- Main ballast of a small underwater vehicle, and anchor for the guide eye of its safety line.
- Datum: sonar axis; depths below the hull's middle plane.
- Hangs under three nylon feet, 9 mm wide, at depth 120 and radius 44, at 30, 150 and 270°, each with an M3 insert.
- Surrounds a sonar 45 mm in diameter, and is fitted and removed over its head from below.
- The sonar's window begins at depth 132; stay above 130.
- Eye bolt: M4, upright, at radius 70 and bearing 0°, with the middle of its eye at depth 108. The line may pull it with 20 N from any side.
- Wanted weight under water: at least 120 g.
- Fresh water, with knocks when the vehicle is set down.
- One a year.

Ballast should be dense, and this one hangs in the open, so it is laser cut from 6 mm stainless 316 plate, then drilled and passivated. No coating can chip off.

The ring is 99 mm outside and 77 mm inside. That passes the sonar's head with 16 mm all round and centres the 11 mm band on the feet. It weighs about 19.6 cm³ × 8 = 157 g, or 137 g under water. Its underside lies at 126, 6 mm above the window.

Three countersunk holes take M3 screws from below, so no head hangs toward the beam. A lug of the same 11 mm width carries the M4 thread for the eye bolt out to radius 70. It joins the ring with 4 mm fillets, and 20 N in the eye, 15 mm above it, bends it by only 20 × (20.5 + 15) / 66 = 11 MPa.

The model, in OpenSCAD:

```openscad
// Keel ring. z = 0 is its underside, at depth 126, and z points up; bearings count anticlockwise from +x, seen from above.

$fn = 192;

BAYS = [30, 150, 270]; // bearings of the three feet
SWITCH_PORT = 0;
CLEAR = 3.4; // for M3
SINK_D = 6.8; // for ISO 10642 M3
KEEL_R = 44;
KEEL_W = 11;
KEEL_T = 6;
FAIRLEAD_R = 70;
FAIRLEAD_ROOT = 4;
FAIRLEAD_D = 4;
eps = 0.01;

module keel_outline() {
    difference() {
        // round the inner corners where the arm meets the ring
        offset(r = -FAIRLEAD_ROOT) offset(delta = FAIRLEAD_ROOT) union() {
            circle(KEEL_R + KEEL_W / 2);
            rotate(SWITCH_PORT) hull() {
                circle(KEEL_W / 2);
                translate([FAIRLEAD_R, 0]) circle(KEEL_W / 2);
            }
        }
        circle(KEEL_R - KEEL_W / 2);
    }
}

// 90 degree countersink, open at the underside
module keel_hole() {
    translate([0, 0, -eps]) {
        cylinder(h = KEEL_T + 2 * eps, d = CLEAR);
        cylinder(h = (SINK_D - CLEAR) / 2 + eps, r1 = SINK_D / 2 + eps, r2 = CLEAR / 2);
    }
}

difference() {
    linear_extrude(KEEL_T) keel_outline();
    for (bay = BAYS)
        rotate(bay) translate([KEEL_R, 0, 0]) keel_hole();
    rotate(SWITCH_PORT) translate([FAIRLEAD_R, 0, -eps])
        cylinder(h = KEEL_T + 2 * eps, d = FAIRLEAD_D);
}
```
